- Bearing housing for the pivots of a folding guide that keeps a hanging load from swaying.
- It is welded into 40 mm holes, either through a steel tube 50 wide or through two 6 mm plates with 50 between them.
- Inside, two bought flanged plain bushes, 25 x 28, run on a 25 mm pin. Each goes 20 mm in, and its flange is 35 across and 1.5 thick.
- Datum: the middle of the pivot. The fork's cheeks, or at a knee the pin's head and the next joint, stand 40 to each side, and the joint must turn freely between them.
- Load: about 0.5 kN across the pin, and up to 500 N m that tries to tilt the sleeve on it.
- It swings through up to 120 degrees at each lift. Damp air, no grease.
- Yearly need: 48.

Tilting is the hard load, and only distance between the bushes helps. The fork is 80 wide inside. Two flanges take 3 mm and I leave 0.5 mm of float, so the sleeve is 76.5 long. The bushes' middles then lie 56.5 apart, and 500 N m puts about 8.9 kN on each. Over 25 x 20 mm that is 18 N/mm², high for a plastic bush but at slow swings; wear has to be tested. A sleeve only as wide as the 50 mm tube would bring them to 30 apart and nearly double it.

The outside is 39.9, so it slips into the 40 mm holes for welding, with 1 mm chamfers to start it. The bore is a plain 28 right through, with 0.5 mm chamfers for pressing the bushes in. The welds lie right over the bushes' seats and would pull a finished bore out of true, so the sleeve is welded in with its bore 1 mm small. Both seats are then bored to 28 H7 in one pass, which puts them on one axis, as a tight pin needs.

That leaves a wall of nearly 6 mm. S235 welds readily to the arms, and the sleeve is painted with them.

The model, in CadQuery:

```python
"""Pivot sleeve."""

import cadquery as cq

LEAD = 1  # lead-in chamfers
SLEEVE_D = 39.9
SLEEVE_L = 76.5
BUSH_OD = 28

SLEEVE_OUTSIDE = [(SLEEVE_D / 2 - LEAD, -SLEEVE_L / 2), (SLEEVE_D / 2, LEAD - SLEEVE_L / 2), (SLEEVE_D / 2, SLEEVE_L / 2 - LEAD), (SLEEVE_D / 2 - LEAD, SLEEVE_L / 2)]
SLEEVE_INSIDE = [(BUSH_OD / 2 + 0.5, SLEEVE_L / 2), (BUSH_OD / 2, SLEEVE_L / 2 - 0.5), (BUSH_OD / 2, 0.5 - SLEEVE_L / 2), (BUSH_OD / 2 + 0.5, -SLEEVE_L / 2)]

result = (
    cq.Workplane("XZ")
    .polyline(SLEEVE_OUTSIDE + SLEEVE_INSIDE)
    .close()
    .revolve(360, (0, 0, 0), (0, 1, 0))
)
```
